Datum: the face of a 60 × 95 mm ball bearing on the wheel's shaft.
- Job: takes a motor's drive to the hollow shaft that rolls a robot's wrist.
- Shaft: 60.02 mm, ending 44 mm from the datum, with a 6 × 6 × 16 key centred at 22 mm.
- The wheel also locates against the bearing's inner ring, whose shoulder is 72 mm across.
- Pinion: 30 teeth, module 2, 20°, axis 110 mm away, teeth from 28 to 44 mm.
- Other gears turn from 47 mm on. The housing is 176 mm across inside.
- Pinion torque 9 N m, 22.5 at peak, both ways; wheel speed up to 1,425 rpm, in grease.
- Made 1,000 times a year.

A centre distance of 110 mm with a 30-tooth pinion asks for 80 teeth at module 2. The tips come to 164 mm, inside the 176 mm housing.

The teeth are 15 mm wide, from 29 to 44 mm, which leaves 3 mm to the next gear. At peak the wheel carries 60 N m, so 750 N at the pitch circle and about 60 MPa at the tooth root. Wear through years of reversing decides the material: 16MnCr5, hobbed and case-hardened.

A 72 mm hub runs from the teeth to the bearing and sets the wheel's place. Its end can't be larger without touching the bearing's seal, and the hub keeps that size up to the teeth, so only 3.2 mm of metal remains over the keyway. The key presses with 2,000 N at peak, about 80 MPa on its side.

The bore is ground to 60 mm after hardening, for a light press fit on the shaft.

The model, in build123d:

```python
"""J4 wheel. z = 0 is the free face of the teeth, 44 mm from the datum; z runs toward the bearing, whose face is at z = 44."""

import math
from typing import NamedTuple
from build123d import *

TIGHT = 0.02
SNUG = 0.012
LEAD_IN = 0.5
PITCH = {5: 0.8, 6: 1, 8: 1.25, 10: 1.5, 12: 1.75, 16: 2, 20: 2.5, 24: 3}
KEY_DEPTH = {5: (3, 2.3), 6: (3.5, 2.8), 8: (4, 3.3), 10: (5, 3.3)}  # DIN 6885, by width: in the shaft, in the hub


def polar(r, degrees):
    return r * math.cos(math.radians(degrees)), r * math.sin(math.radians(degrees))


def oblong(x0, x1, y0, y1, r=0):
    return [(x0, y0, r), (x1, y0, r), (x1, y1, r), (x0, y1, r)]


def rounded_corners(points, closed=True):
    """For each corner (x, y) or (x, y, radius): where its arc starts, its middle, its end, and its radius (negative if it turns right)."""
    out = []
    for k, (x, y, *r) in enumerate(points):
        p = Vector(x, y)
        if not any(r) or not closed and k in (0, len(points) - 1):
            out.append((p, p, p, 0))
            continue
        a, b = ((Vector(*q[:2]) - p).normalized() for q in (points[k - 1], points[(k + 1) % len(points)]))
        half = math.acos(a.dot(b)) / 2
        leg = r[0] / math.tan(half)
        out.append((p + a * leg, p + (a + b).normalized() * (r[0] / math.sin(half) - r[0]), p + b * leg, math.copysign(r[0], b.cross(a).Z)))
    return out


def outline(points):
    """The face inside a polygon with rounded corners."""
    if sum(a[0] * b[1] - a[1] * b[0] for a, b in zip(points, points[1:] + points[:1])) < 0:
        points = points[::-1]
    corners, lines = rounded_corners(points), []
    for (start, middle, end, r), following in zip(corners, corners[1:] + corners[:1]):
        if r:
            lines.append(Edge.make_three_point_arc(start, middle, end))
        if (following[0] - end).length > 1e-6:
            lines.append(Edge.make_line(end, following[0]))
    return Face(Wire(lines))


def turned(profile, at=Plane.XY, mode=Mode.ADD):
    """Revolves a profile of (radius, height) or (radius, height, fillet) about the plane's normal."""
    revolve(at.location * (Plane.XZ * outline(profile)), Axis(at.origin, at.z_dir), mode=mode)


def prism(points, z0, z1, at=Plane.XY, mode=Mode.ADD):
    extrude(at.offset(z0) * outline(points), z1 - z0, dir=at.z_dir, mode=mode)


def steps(outer, inner=(), chamfer=LEAD_IN):
    """The profile of a turned piece from rows of (diameter, from, to), with a lead-in on each outside corner."""
    def side(rows, out):
        points = []
        for k, (d, z0, z1) in enumerate(rows):
            r, c = d / 2, chamfer * out
            rise = [(r - rows[j][0] / 2) * out if 0 <= j < len(rows) else 9 for j in (k - 1, k + 1)]
            points += [(r - c, z0), (r, z0 + chamfer)] if rise[0] > 1.5 * chamfer else [(r, z0)]
            points += [(r, z1 - chamfer), (r - c, z1)] if rise[1] > 1.5 * chamfer else [(r, z1)]
        return points
    bore = []
    for d, z0, z1 in inner or [(0, outer[0][1], outer[-1][2])]:
        bore.append((d, z0, z1))
    inside = [p for p in side(bore, -1) if not (0 < p[0] <= chamfer)]
    inside = [(0, next(z for row in bore if not row[0] for z in row[1:] if abs(z - p[1]) <= chamfer + 1e-6)) if not p[0] else p for p in inside]
    return side(outer, 1) + inside[::-1]


class Cut(NamedTuple):
    """Milled out down to the plane, from height above it. size: a diameter, or (length, width, corner radius). clear: the diameter that is open already."""
    at: Plane
    size: float | tuple
    height: float
    clear: float = 0
    fit: bool = False


class Spigot(NamedTuple):
    """A ring that is milled away down to the plane, so that a pilot of diameter d stands on a face."""
    at: Plane
    d: float
    outside: float
    height: float


class Groove(NamedTuple):
    """Milled into a face along a closed outline."""
    at: Plane
    points: list
    width: float
    depth: float


def drilled_depth(holes):
    return holes.through or holes.sink[1] + holes.depth + 3 * (holes.pitch or PITCH[holes.d])


def cutters(features):
    """The solids that milled cuts and holes take away."""
    out = []
    for f in features:
        if isinstance(f, Cut) and isinstance(f.size, tuple):
            length, width, r = f.size
            out.append(Solid.extrude(f.at * outline(oblong(-length / 2, length / 2, -width / 2, width / 2, r)), f.at.z_dir * f.height))
        elif isinstance(f, Cut):
            out.append(Solid.make_cylinder(f.size / 2, f.height, f.at))
        elif isinstance(f, Spigot):
            out.append(f.at * Solid.revolve(Plane.XZ * outline(oblong(f.d / 2, f.outside / 2, 0, f.height)), 360, Axis.Z))
        elif isinstance(f, Groove):
            outer, inner = (outline(f.points).outer_wire().offset_2d(side * f.width / 2) for side in (1, -1))
            out.append(Solid.extrude(f.at * Face(outer, [inner]), -f.at.z_dir * f.depth))
        else:
            rows = [(f.sink[0], f.sink[1])] * bool(f.sink[0])
            rows += [(f.d, f.sink[1] + f.depth), (f.d - (f.pitch or PITCH[f.d]), drilled_depth(f))] if f.kind == "tap" else [(f.d, f.depth), (f.d - 0.2, f.through)]
            rows = [row for k, row in enumerate(rows) if not k or row[1] > rows[k - 1][1]]
            profile = [(0, 0), *(p for (d, to), (_, start) in zip(rows, [(0, 0)] + rows) for p in ((d / 2, -start), (d / 2, -to))), (0, -rows[-1][1])]
            hole = Solid.revolve(Plane.XZ * outline(profile), 360, Axis.Z)
            out += [f.at.location * Pos(*spot) * hole for spot in f.spots]
    return out


def machined(features):
    """Takes milled cuts and holes out of the piece that is being built."""
    if features:
        add(cutters(features), mode=Mode.SUBTRACT)


class Lathework(NamedTuple):
    """A turned piece: its profile about z, what is milled and drilled afterwards, and a broached keyway (width, bore, from, to)."""
    profile: list
    features: tuple = ()
    keyway: tuple = ()
    teeth: tuple = ()  # hobbed: module, count, from, to


def keyway(width, bore, z0, z1):
    prism(oblong(0, bore / 2 + KEY_DEPTH[width][1], -width / 2, width / 2), z0, z1, mode=Mode.SUBTRACT)


PRESSURE = math.radians(20)
BACKLASH = 0.06  # of the module, on each wheel; the flanks are cut before hardening and not ground


def half_tooth(module, count, r):
    """Half the angle that a tooth takes at radius r."""
    base, involute = module * count / 2 * math.cos(PRESSURE), lambda a: math.tan(a) - a
    return (math.pi / 2 - BACKLASH) / count + involute(PRESSURE) - involute(math.acos(min(1, base / r)))


def tooth_gaps(module, count):
    """The ring outside a spur wheel's teeth; a tooth stands on +x."""
    r = module * count / 2
    root, tip = r - 1.25 * module, r + 1.1 * module
    foot = max(root, r * math.cos(PRESSURE))
    radii, lines = (foot, (foot + tip) / 2, tip), []
    for k in range(count):
        point = lambda radius, side, tooth=k: Vector(*polar(radius, 360 * tooth / count + side * math.degrees(half_tooth(module, count, radius))))
        lines += [Edge.make_three_point_arc(*(point(q, side) for q in radii)) for side in (1, -1)]
        lines += [Edge.make_line(point(tip, -1), point(tip, 1)), Edge.make_line(point(root, 1), point(root, -1, k + 1))]
        lines += [Edge.make_line(point(root, side), point(foot, side)) for side in (1, -1) if foot > root]
    return Face(Wire.make_circle(tip + module), [Wire(lines)])


def tip_d(module, count):
    return module * (count + 2)


OUTER_D, MIDDLE_D, INNER_D = 60, 35, 17  # journals of the three wrist shafts
MODULE = 2
WHEEL = 80
J6_WHEEL = 58
FACE_W = 15
FOREARM_X = 215
WRIST_DRIVES = {"J4": (217, WHEEL, 165, 180), "J5": (143, WHEEL, 146, 180), "J6": (60, J6_WHEEL, 126, 270)}


def wheel(count, bore, key, hub, length):
    return Lathework(steps([(tip_d(MODULE, count), 0, FACE_W), (hub, FACE_W, length)], [(bore, 0, length)]), keyway=(key, bore, 0, length), teeth=(MODULE, count, 0, FACE_W))


J5_WHEEL_BORE = MIDDLE_D + SNUG - TIGHT  # it shares its journal with a bearing
WHEELS = {"J4": wheel(WHEEL, OUTER_D, 6, 72, FOREARM_X - 6 - WRIST_DRIVES["J4"][2]), "J5": wheel(WHEEL, J5_WHEEL_BORE, 6, 39, FACE_W + 4), "J6": wheel(J6_WHEEL, INNER_D, 5, 30, FACE_W + 4.5)}
work = WHEELS["J4"]

with BuildPart() as piece:
    turned(work.profile)
    if work.teeth:
        module, count, z0, z1 = work.teeth
        extrude(Plane.XY.offset(z0) * tooth_gaps(module, count), z1 - z0, dir=(0, 0, 1), mode=Mode.SUBTRACT)
    machined(work.features)
    if work.keyway:
        keyway(*work.keyway)

result = piece.part
```
